- Leads filtrate from a filter's cup down into a flask's neck, past the opening where a pump draws air off.
- Datum: top edge of a 10.6 mm throat in the cup's floor, which is borosilicate 3.3. Above it the throat opens upwards in a 45° cone.
- The air outlet's axis lies 15 mm below the datum. Drops must leave at least 20 mm below that axis.
- The flask's neck surrounds the tube from 26 mm below the datum, with a 30 mm bore at its narrowest; air passes between them.
- The filter is also stood on a bench, whose surface is then 61 mm below the datum. The tube must not touch it.
- The joint to the cup must be tight at 1 bar, and the sample may touch nothing that swells or leaches.
- Water, methanol and ethanol; 121 °C; 6,000 a year.

The tube has to become one with a borosilicate cup, so it is the same glass, cut from stock tube of 10 mm with a 1.5 mm wall. No tooling is needed: the top is flared and the tip slanted in the flame.

The flare is 45° and 15 mm across, and it hangs in the throat's cone. The tube therefore finds its own height and stays put while it is fused in. Below it, 0.3 mm of clearance all round lets the tube drop through the throat, and the flame closes that gap.

The tip is cut at 30°, so drops gather at one low point. That point is 56 mm below the datum: 41 mm below the air outlet's axis and 5 mm clear of the bench. In the flask's neck 10 mm stays free all round for the air.

The model, in OpenSCAD:

```openscad
// Drip tube, tip down. z = 0 is the bench's surface; the datum, the throat's top edge, is at z = 61 (THROAT_Z).

$fn = 96;

FUSE_GAP = 0.3;  // round the tube in the throat, so that it drops in; the flame closes it, which is not drawn
CAP_TOP = 58;
DRIP_R = 5;
DRIP_WALL = 1.5;
DRIP_TIP = 8;
DRIP_SLANT = 30;
DRIP_FLARE = 2.5;
THROAT_Z = CAP_TOP + 3;
DRIP_NECK = THROAT_Z - FUSE_GAP;
DRIP_OUTER = [[DRIP_R, DRIP_NECK], [DRIP_R + DRIP_FLARE, DRIP_NECK + DRIP_FLARE]];
DRIP_ROUND = 2;  // between the bore and its 45 degree flare

// Points on an arc about c, from angle a to angle b
function arc(c, r, a, b, steps = 12) =
    [for (i = [0:steps]) let (t = a + (b - a) * i / steps) c + r * [cos(t), sin(t)]];

module profile() {
    bore = DRIP_R - DRIP_WALL;
    round_centre = [bore + DRIP_ROUND, DRIP_NECK + 0.5 - DRIP_ROUND * tan(22.5)];
    polygon(concat(
        [[bore, 0], [DRIP_R, 0]],
        DRIP_OUTER,
        [[DRIP_R + DRIP_FLARE - 2, DRIP_NECK + DRIP_FLARE]],
        arc(round_centre, DRIP_ROUND, 135, 180)
    ));
}

module tube() {
    size = 6 * DRIP_R;
    difference() {
        rotate_extrude() profile();
        // slanted tip
        translate([0, 0, DRIP_TIP])
            rotate([0, -DRIP_SLANT, 0])
                translate([-size / 2, -size / 2, -size])
                    cube(size);
    }
}

tube();
```
